Background: this toothed rim is the wearing half of a 64:1 worm drive; a hardened steel worm slides across it. Its datum is the wheel's middle plane.

Requirements:
- Worm: axis 62.2 mm from the wheel's, pitch diameter 21.7 mm, tip 24.9 mm, one right-hand start, lead 5.04 mm, normal module 1.6, 20° pressure angle.
- Backlash at the teeth between 0.1 and 0.3 mm.
- Hub: 62.07 mm in diameter from -5 to +5 mm, then an 87 mm flange from +5 to +15 mm with eight M6 threads on a 75 mm circle. The rim goes on from the minus side; screw heads are 10 mm across.
- It must turn inside a 109 mm bore, within 20 mm either side of the datum.
- 125 Nm running and 223 Nm in a jam, both ways, at 22 rpm in oil.
- 20,000 a year.

CuSn12 runs well against hard steel and takes the wear. A slice of continuously cast tube wastes little of it.

The ratio sets 64 teeth. The rim is 18 mm wide and 107 mm across, with a shallow throat that follows the worm. Each gap is shaped by the worm's own rolling motion and widened for 0.22 mm of backlash.

Inside, a 10 mm web fits the hub. Its 62 mm bore is 0.07 mm tight; warming the rim by 100 K opens it about 0.11 mm, and a chamfer leads it on. Eight screws back up the shrink fit: at 9 kN each and 0.1 friction they hold 270 Nm. Recesses 89 mm across clear the hub's flange on one side and the screw heads on the other.

The teeth are milled on five axes and polished. At an estimated 150 minutes a rim, that is far too slow for 20,000 a year; hobbing with radial in-feed should take over.

The model, in build123d:

```python
"""Wheel rim. Throated bronze rim; shrunk and screwed on the hub, not cast on it"""

from math import atan2, cos, degrees, hypot, pi, radians, sin, sqrt, tan
from build123d import *

DRAFT = 1.5
CHAMFER = 0.5
CENTRES, MODULE, TEETH, PRESSURE_ANGLE, BACKLASH = 62.2, 1.6, 64, 20, 0.22
HELIX = 4.22
WHEEL_WIDTH = 18
LEAD = pi * MODULE / cos(radians(HELIX))
WHEEL_R = TEETH * LEAD / (2 * pi)
WORM_R = CENTRES - WHEEL_R
WHEEL_TIP, THROAT_R, GULLET_R = 53.5, WORM_R - MODULE, WORM_R + 1.25 * MODULE  # throat and gullet lie about the worm's axis
CLEARANCE = {5: 5.5, 6: 6.6, 8: 9}
HUB_R = 31
RIM_WEB, RIM_RECESS_R, RIM_SCREW_R, RIM_SCREWS = 5, 44.5, 37.5, 8
CUT = Mode.SUBTRACT


def polar(r, angle):
    return r * cos(radians(angle)), r * sin(radians(angle))


def bolt_circle(r, count, start=0.0):
    return [polar(r, start + 360 * k / count) for k in range(count)]


RIM_HOLES = bolt_circle(RIM_SCREW_R, RIM_SCREWS)


def lean(depth, angle=DRAFT):
    """How far a drafted wall leans over its depth."""
    return depth * tan(radians(angle))


def outline(corners, plane=Plane.XY):
    """A closed sketch through corners (u, v) or (u, v, fillet radius)."""
    with BuildSketch(plane) as sketch:
        Polygon(*[c[:2] for c in corners], align=None)
        for u, v, radius in (c for c in corners if len(c) == 3):
            fillet(sketch.vertices().sort_by_distance((u, v, 0))[0], radius)
    return sketch.sketch


def turned(corners, frame=Plane.XY, mode=Mode.ADD):
    """Revolves corners (r, z) about the frame's Z axis."""
    section = Plane(frame.origin, x_dir=-frame.x_dir, z_dir=frame.y_dir)
    return revolve(outline(corners, section), Axis(frame.origin, frame.z_dir), mode=mode)


def band(r0, r1, z0, z1, frame=Plane.XY, mode=Mode.ADD):
    """A ring of rectangular section; with r0 = 0, a disc or a bore."""
    return turned([(r0, z0), (r1, z0), (r1, z1), (r0, z1)], frame, mode)


def lead_in(r, z, way, frame=Plane.XY, size=CHAMFER):
    """Chamfers the mouth of a bore that opens toward +Z (way 1) or -Z (way -1)."""
    turned([(0, z), (r + size, z), (r, z - way * size), (0, z - way * size)], frame, CUT)


def gap_section(z):
    """The gap between two teeth at z: what the worm's section there sweeps out as it rolls on the pitch circle."""
    def flank(y, side):
        r = hypot(y, z)
        x = side * ((LEAD / 2 + BACKLASH) / 2 - lean(r - WORM_R, PRESSURE_ANGLE)) + LEAD * atan2(z, y) / (2 * pi)
        slope = -side * lean(y / r, PRESSURE_ANGLE) - LEAD * z / (2 * pi * r ** 2)
        contact = (WORM_R - y) / slope
        return Vector(CENTRES - y, contact, z).rotate(Axis.Z, degrees((x - contact) / WHEEL_R))

    root = sqrt(GULLET_R ** 2 - z ** 2)
    with BuildLine() as section:
        flanks = [ThreePointArc(*[flank(root - rise * MODULE * (root / GULLET_R) ** 2, side) for rise in (-0.1, 1.2, 2.4)]) for side in (-1, 1)]
        for at in (0, 1):
            Line(flanks[0] @ at, flanks[1] @ at)
    return section.wire()


half = WHEEL_WIDTH / 2
# The teeth are milled on five axes and polished, not hobbed with radial in-feed
gap = Solid.make_loft([gap_section(k * (half + 0.1) / 4) for k in range(-4, 5)]) & Torus(CENTRES, GULLET_R)
with BuildPart() as rim:
    Cylinder(WHEEL_TIP, WHEEL_WIDTH)
    Torus(CENTRES, THROAT_R, mode=CUT)
    with PolarLocations(0, TEETH):
        add(gap, mode=CUT)
    for s in (-1, 1):
        band(0, RIM_RECESS_R, s * RIM_WEB, s * half, mode=CUT)
    Hole(HUB_R)
    lead_in(HUB_R, RIM_WEB, 1)
    with Locations(*RIM_HOLES):
        Hole(CLEARANCE[6] / 2)

result = rim.part
```
